We need a gearbox shaft that joins two gears and also carries the parking brake's drum outside the case. Positions are from the gearbox's middle, with left positive.

- Ball bearings, bore 17 mm: −92 to −80 and 80 to 92.
- Gear wheel, plain 24 mm bore: −56 to −38.
- Pinion, plain 24 mm bore: −24 to −1.
- Oil seal for a 17 mm shaft: −100 to −93.
- Brake drum, 17 mm bore: −139 to −107, driven by a 5 × 5 × 20 mm key.

The gears pass up to 28 N m to each other. The brake shoe presses on the drum at −131 with up to 850 N. Inside, the shaft runs in oil; the drum end is in the open. Yearly need: 30. The gears must never work loose, as the brake acts through the pinion.

The drum's overhang decides the strength. The shoe acts 45 mm outside the bearing's middle: 850 N × 45 mm = 38 N m, which is 79 MPa in the 17 mm section, reversing with each turn. I use 42CrMo4, turned on a centre and ground.

Both gears have plain bores, so they are pressed on. Their seats are 24.04 mm. For the 18 mm long wheel that should hold well over 100 N m against the 28 N m needed.

A 28 mm collar from −38 to −24 stands between the seats. The wheel is pressed on from the right and the pinion from the left, each against its side of the collar. The shaft is 22 mm elsewhere inside, so both gears pass freely to their seats, and its shoulders locate the bearings.

The bearing seats are 17.01 mm. The drum end is 16.98 mm, so that the drum slides on, with a closed key seat 3 mm deep. Total length is 230 mm.

CAD program (CadQuery, mm):

```python
"""Layshaft."""

import cadquery as cq

SLIP = 0.02  # comes off a shaft where a hub slides on
PRESS = 0.04  # goes on a shaft under a hub that is pressed on
TIGHT = 0.01  # goes on a shaft under a bearing, k5
KEYS = {17: (5, 5, 3, 10.8), 20: (6, 6, 3.5, 12.8), 25: (8, 7, 4, 15.8)}  # DIN 6885 by shaft: width, height, depth in the shaft, axis to the hub's keyway floor
BEARING_X = 80
SEAT_X = 92
GEAR_W = 10
SHIFT_STEP = 12
FIRST_X = -43
CLUSTER_SPAN = 61
WHEEL_X = FIRST_X + 2 * SHIFT_STEP
DRUM_X = 107
DRUM_W = 32


def eased(corners, edge=0.5):
    """A half section, as (diameter, z) corners, with a lead-in chamfer on each outside edge that has room for one."""
    points = [cq.Vector(d / 2, z) for d, z in corners]
    ring = list(zip(points[-1:] + points[:-1], points, points[1:] + points[:1]))
    sense = sum(p.cross(q).z for _, p, q in ring)
    out = []
    for before, p, after in ring:
        u, v = before - p, after - p
        square = abs(u.dot(v)) < 1e-6 and v.cross(u).z * sense > 0 and p.x > 0 and min(u.Length, v.Length) > 2.5 * edge
        out += [p + u.normalized() * edge, p + v.normalized() * edge] if square else [p]
    return [(2 * p.x, p.y) for p in out]


def stepped(start, *steps, bore=0):
    """The corners of a shaft or bush that begins at z = start, from its steps (diameter, z where it ends)."""
    corners = [(bore, start)]
    for d, end in steps:
        corners += [(d, corners[-1][1]), (d, end)]
    return corners + [(bore, corners[-1][1])]


def turned(section):
    return (
        cq.Workplane("XZ")
        .polyline([(d / 2, z) for d, z in section])
        .close()
        .revolve(360, (0, 0), (0, 1))
    )


def key_seat(shaft, z, length):
    width, _, depth, _ = KEYS[shaft]
    seat = cq.Plane(origin=(shaft / 2 - depth, 0, z), xDir=(0, 0, 1), normal=(1, 0, 0))
    return cq.Workplane(seat).slot2D(length, width).extrude(depth)


JOURNAL = 17 + TIGHT
DRUM_KEY = (17, -DRUM_X - DRUM_W / 2 + 0.5, 20)
LAY_SEAT, LAY_SHOULDER, LAY_WHEEL_L = 24, FIRST_X + GEAR_W / 2, 18
LAY_SMALL = (WHEEL_X - GEAR_W / 2, FIRST_X - 2 * SHIFT_STEP + CLUSTER_SPAN + GEAR_W / 2)
LAYSHAFT = eased(stepped(1 - DRUM_X - DRUM_W, (17 - SLIP, -SEAT_X), (JOURNAL, -BEARING_X), (22, LAY_SHOULDER - LAY_WHEEL_L), (LAY_SEAT + PRESS, LAY_SHOULDER), (28, LAY_SMALL[0]), (LAY_SEAT + PRESS, LAY_SMALL[1]), (22, BEARING_X), (JOURNAL, SEAT_X)))

result = turned(LAYSHAFT).cut(key_seat(*DRUM_KEY))
```
